Eight thousand of these a year carry the pivot shafts of a robot's powered doors. Each holds one upright 12 mm shaft in a deck plate.

Heights count from the deck's upper face.

- Bearings: two 6901 (12 x 24 x 6 mm). A 14 mm long, 15.5 mm wide spacer separates their inner rings.
- Deck: 4.76 mm aluminium with a 30.2 mm hole and three M3 threads on a 37 mm circle, at 60, 180 and 300 degrees. The housing enters from below.
- Above, a link sweeps 1 mm over the deck. Below, a 57 mm pulley turns at -26.6 mm.
- The next shaft, with the same kind of housing, stands 46 mm away.
- A pull on the door tilts the shaft with 24 N m.

Tilting is the load, and the bearings resist it as a pair. With the spacer between them they make the housing 26 mm long, flush with the deck above and 0.6 mm clear of the pulley. The bearings' middles are then 20 mm apart, and each takes 24/0.020 = 1200 N.

It is turned from 6061-T6 bar, from both ends in a collet. The seats are bored to tolerance N6, just under 23.99 mm, for a light press. Between them a 21 mm bore leaves shoulders 14 mm apart, matching the spacer, and clears it all round.

The 30 mm body leaves 3 mm of wall round the bearings and locates in the deck. A 4 mm flange bears on the deck's underside. At 44 mm it holds the screw circle and still leaves 2 mm to the next housing. Its three 3.4 mm holes are drilled in a jig.

The part in CadQuery (millimetres):

```python
"""Bearing housing."""

import cadquery as cq

DECK_T = 4.76
BEARING_D = 24
BEARING_W = 6
SPACER_L = 14
HOUSING_D, HOUSING_FLANGE_D, HOUSING_FLANGE_T, HOUSING_PCD, HOUSING_ANGLES = 30, 44, 4, 37, (60, 180, 300)
HOUSING_L, HOUSING_BORE, HOUSING_SEAT = 2 * BEARING_W + SPACER_L, 21, BEARING_D - 0.01  # the seat: tolerance N6 (23.976 to 23.989), drawn at its upper end

bore, seat, body, flange, under = HOUSING_BORE / 2, HOUSING_SEAT / 2, HOUSING_D / 2, HOUSING_FLANGE_D / 2, -DECK_T - HOUSING_FLANGE_T
housing = (
    cq.Workplane("XZ")
    .polyline([
        (seat + 0.3, 0), (body - 0.5, 0), (body, -0.5), (body, -DECK_T), (flange, -DECK_T), (flange, under),
        (body, under), (body, -HOUSING_L + 0.5), (body - 0.5, -HOUSING_L),
        (seat + 0.3, -HOUSING_L), (seat, -HOUSING_L + 0.3), (seat, -HOUSING_L + BEARING_W),
        (bore, -HOUSING_L + BEARING_W), (bore, -BEARING_W), (seat, -BEARING_W), (seat, -0.3),
    ])
    .close()
    .revolve(360, (0, 0), (0, 1))
)
holes = (
    cq.Workplane("XY")
    .polarArray(HOUSING_PCD / 2, HOUSING_ANGLES[0], 360, len(HOUSING_ANGLES))
    .circle(3.4 / 2)
    .extrude(-10)
)

result = housing.cut(holes)
```
